Between a drone's motor and its pusher propeller sits one piece that drives the propeller and carries the spinner. That piece is yours.

Measured aft from the motor's 20 mm wide drive face:
- an 8 mm stud passes through on the axis, and its nut clamps the whole stack;
- the propeller's hub, 25 mm in diameter, seats at 10 mm;
- the spinner, 51.2 mm across its base, seats at 4 mm, and two M3 screws, 18 mm either side of the axis, pull it down. Their heads sit at 10 mm and they are 10 mm long.

Peak torque is 1.5 N m, at speeds up to 8,700 rpm, so it must run true. The spinner comes off at every propeller change. One per aircraft, 100 a year.

Torque passes by friction alone. At the motor's face, with a mean radius of about 7.4 mm and a friction of 0.2, 1.5 N m needs 1,010 N of clamping, which an M8 nut gives easily. The faces must stay flat and parallel under it, so I turn the piece from 6061 aluminium; a plastic one would creep and let the nut go slack.

The shape is a disc with a hub. The disc is 52 mm across and 4 mm thick, just wider than the spinner's base. The hub rises to 10 mm at 24 mm diameter and backs almost the whole propeller hub. Its 8 mm bore centres the piece on the stud.

Two M3 threads, drilled in a jig on a 36 mm circle, use the disc's full 4 mm. The screws end level with its front face, well outside the motor's drive face.

The model, in FreeCAD:

```python
"""Backplate."""

import FreeCAD as App
import Part
from FreeCAD import Vector

BACKPLATE_D, BACKPLATE_T, BACKPLATE_HUB_D, BACKPLATE_HUB_H, SPINNER_PCD = 52, 4, 24, 10, 36
PROP_BORE = 8

profile = Part.makePolygon([
    Vector(PROP_BORE / 2, 0, 0),
    Vector(BACKPLATE_D / 2, 0, 0),
    Vector(BACKPLATE_D / 2, 0, BACKPLATE_T),
    Vector(BACKPLATE_HUB_D / 2, 0, BACKPLATE_T),
    Vector(BACKPLATE_HUB_D / 2, 0, BACKPLATE_HUB_H),
    Vector(PROP_BORE / 2, 0, BACKPLATE_HUB_H),
    Vector(PROP_BORE / 2, 0, 0),
])
plate = Part.Face(profile).revolve(Vector(0, 0, 0), Vector(0, 0, 1), 360)

for y in (SPINNER_PCD / 2, -SPINNER_PCD / 2):
    plate = plate.cut(Part.makeCylinder(3 / 2, BACKPLATE_T + 2, Vector(0, y, -1)))  # tapped M3

result = plate
Part.show(result)
```
